- This part sits on the rear end of one stator tooth. It guides the coil's head, insulates it from the steel and holds the coil's two terminals.
- Datum: core end face, z = 0, z away from the core; y from the motor's axis along the tooth.
- Tooth: 6 mm wide between shoe (y = 22.8) and yoke (y = 32). Film 0.2 mm thick lies on both flanks and stands 2.5 mm beyond the core.
- Coil: 0.9 mm wire in four layers, between y = 23 and 31.8.
- Terminal pins: 1 mm across, 10.5 long, at x = ±2.7, y = 20.2. The coil's ends are soldered to them.
- A circuit board, 65 mm outside, 37 inside and 1.6 thick, rests at z = 13.5; the pins pass through it.
- Rotor: 40 mm across up to z = 1.1, then 35.8 up to z = 7.
- Housing: 67 mm bore round the heads.
- 360,000 a year.

Solder heat, 200 V and thin walls point to flame-retardant PBT with 30% glass, moulded round the two pins.

The foot is 5.9 mm wide on the tooth and 2.5 high, level with the film. At both ends it widens to 9 mm, behind the film's edges. On it lies a saddle with 0.8 mm radii, so the wire doesn't bend over a sharp edge. It is cored from below to leave 1.1 mm.

The inner cheek stands 7 mm above the foot. The outer one stands 11 mm, which puts its top at z = 13.5 as the board's seat. It lies within 66.2 mm, clear of the housing.

The pins stand in 2.8 mm bosses, tied to the inner cheek by webs. The bosses overhang the rotor's end, so they begin at z = 2.5, 1.4 mm beyond its wide rim, and pass the narrower part with 1 mm to spare. Each pin is sunk 3.5 mm; the other 7 mm take the wire and reach 1.4 mm through the board.

The model, in build123d:

```python
"""Terminal cap. The rear cap: two bosses are moulded round the coil's terminal pins, and its outer cheek seats the connection board."""

import math
from build123d import *

CORE_DRAFT = 2
PIN_DRAFT = 3
TOOTH_W = 6
SHOE_Y = 22.8
YOKE_Y = 32
LINER_T, LINER_OVER = 0.2, 2.5  # 2.7 of creepage from wire to core
CAP_WALL, CAP_OD, CAP_PLAY, CHEEK_DRAFT = 1.1, 66.2, 0.05, 0.6
TERMINAL_CHEEK = (6.2, 7)
OUTER_CHEEK_W = 9
BOARD_SEAT_H = 11
SADDLE_H, SADDLE_R = 0.9, 0.8
TERMINAL_X = 2.7
TERMINAL_Y = 20.2
TERMINAL_D = 1
TERMINAL_SUNK = 3.5
TERMINAL_BOSS_D = 2.8
TERMINAL_TOP = LINER_OVER + TERMINAL_CHEEK[1]


def lean(height, degrees):
    return height * math.tan(math.radians(degrees))


TERMINALS = [(s * TERMINAL_X, TERMINAL_Y) for s in (1, -1)]  # a coil's start and finish
ABOVE = (Align.CENTER, Align.CENTER, Align.MIN)


def coil_former(inner_cheek, outer_h):
    """A saddle for the wire between two cheeks. Its foot stands on the stack at z = 0 and reaches round the backs of both liners' ends."""
    inner, outer, foot, (inner_w, inner_h) = SHOE_Y + LINER_T, YOKE_Y - LINER_T, LINER_OVER, inner_cheek
    middle, behind = (inner + outer) / 2, (Align.CENTER, Align.MIN)
    with BuildPart() as cap:
        with BuildSketch():
            with Locations((0, inner - CAP_WALL - LINER_T)):
                Rectangle(OUTER_CHEEK_W, CAP_OD, align=behind)
            Circle(CAP_OD / 2, mode=Mode.INTERSECT)
            with Locations(*[(s * (TOOTH_W - CAP_PLAY), middle) for s in (-1, 1)]):
                Rectangle(TOOTH_W, YOKE_Y - SHOE_Y + 2 * CAP_PLAY, mode=Mode.SUBTRACT)
        extrude(amount=foot)
        with BuildSketch(Plane.XZ.offset(-inner + CAP_WALL / 2)) as saddle:
            with Locations((0, foot)):
                Rectangle(TOOTH_W + 2 * LINER_T, SADDLE_H, align=behind)
            fillet(saddle.vertices().group_by(Axis.Y)[-1], SADDLE_R)
        extrude(amount=-(outer - inner + CAP_WALL))
        with BuildSketch(Plane.XY.offset(foot)):
            with Locations((0, inner - CAP_WALL / 2)):
                Rectangle(inner_w, CAP_WALL)
        extrude(amount=inner_h, taper=CHEEK_DRAFT)
        for height in (0, outer_h):
            draft = lean(height, CHEEK_DRAFT)
            with BuildSketch(Plane.XY.offset(foot + height)):
                with Locations((0, outer + draft)):
                    Rectangle(OUTER_CHEEK_W - 2 * lean(height, 2 * PIN_DRAFT), CAP_OD, align=behind)
                Circle(CAP_OD / 2 - draft, mode=Mode.INTERSECT)
        loft()
        with BuildSketch():  # cored out
            with Locations((0, middle)):
                RectangleRounded(3.4, outer - inner - 0.6, 0.6)
        extrude(amount=foot + SADDLE_H - CAP_WALL, taper=CORE_DRAFT, mode=Mode.SUBTRACT)
    return cap.part


height, r = TERMINAL_CHEEK[1], TERMINAL_BOSS_D / 2
with BuildPart() as cap:
    add(coil_former(TERMINAL_CHEEK, BOARD_SEAT_H))
    with Locations(*[(x, y, LINER_OVER) for x, y in TERMINALS]):
        Cone(r, r - lean(height, CHEEK_DRAFT), height, align=ABOVE)
    with BuildSketch(Plane.XY.offset(LINER_OVER)):  # webs tie them to the cheek
        with Locations(*[(x - math.copysign(0.4, x), y) for x, y in TERMINALS]):
            Rectangle(1.2, SHOE_Y - 0.3 - TERMINAL_Y, align=(Align.CENTER, Align.MIN))
    extrude(amount=height, taper=CHEEK_DRAFT)
    with Locations(*[(x, y, TERMINAL_TOP) for x, y in TERMINALS]):
        Hole(TERMINAL_D / 2, TERMINAL_SUNK)

result = cap.part
```
